Fingers and dust must be kept from the belt at the end of a small slider, and this lid closes the case round it; it comes off when the belt is set. Seen from the screw's axis, the case's rim runs from 29 mm on one side to 77 mm on the motor side and 23.25 mm up and down, with corner radii of 2.5 mm and, at the motor end, 4 mm. Its M2.5 threads lie at 24 mm and, toward the motor, 72 mm, each 18.5 mm up and down. The nearest pulley turns 1.2 mm inside the rim's plane, the lid carries no load, and 5,000 a year are needed.

With no load to carry and the pulley inside the rim's plane, a flat sheet is enough. I blank it from 1 mm 5052-H32, pierced and cut in one stroke, then tumble and anodise it. At 5,000 a year a simple blanking tool pays, and a flat part needs no forming stage.

The outline is the rim's own, 106 x 46.5 mm with the same corner radii, so no edge overhangs to catch a sleeve and none of the casting's wall is left bare. Four 2.9 mm holes give the M2.5 screws 0.4 mm of play, which takes up the difference between a punched pattern and a drilled one.

It adds only its own 1 mm and the screw heads to the slider's length.

The part in build123d (millimetres):

```python
"""Belt cover. Flat, with the case's rim at z = 0. The screw's axis passes through x = 0, y = 23.5; the motor lies toward -x, and y runs up."""

from build123d import *

axis_z = 23.5  # screw and motor
body_width = 58
case_width = 106
case_height = 46.5
case_corner_r = (2.5, 4)  # screw side, motor side
cover_screws = [(y, axis_z + t * 18.5) for y in (24, -72) for t in (1, -1)]
belt_cover_thick = 1
clearance = {2.5: 2.9, 3: 3.4}


def outline(points, plane=Plane.XY):
    """A face through (u, v) or (u, v, corner radius)."""
    with BuildSketch() as shape:
        Polygon(*[p[:2] for p in points], align=None)
        for p in points:
            if len(p) > 2:
                fillet(shape.vertices().sort_by_distance((*p[:2], 0))[0], p[2])
    return plane * shape.sketch


def case_corners():
    near, far, half = body_width / 2, body_width / 2 - case_width, case_height / 2
    return [(near, axis_z - half, case_corner_r[0]), (near, axis_z + half, case_corner_r[0]), (far, axis_z + half, case_corner_r[1]), (far, axis_z - half, case_corner_r[1])]


with BuildPart() as cover:
    with BuildSketch():
        add(outline(case_corners()))
        with Locations(cover_screws):
            Circle(clearance[2.5] / 2, mode=Mode.SUBTRACT)
    extrude(amount=belt_cover_thick)

result = cover.part
```
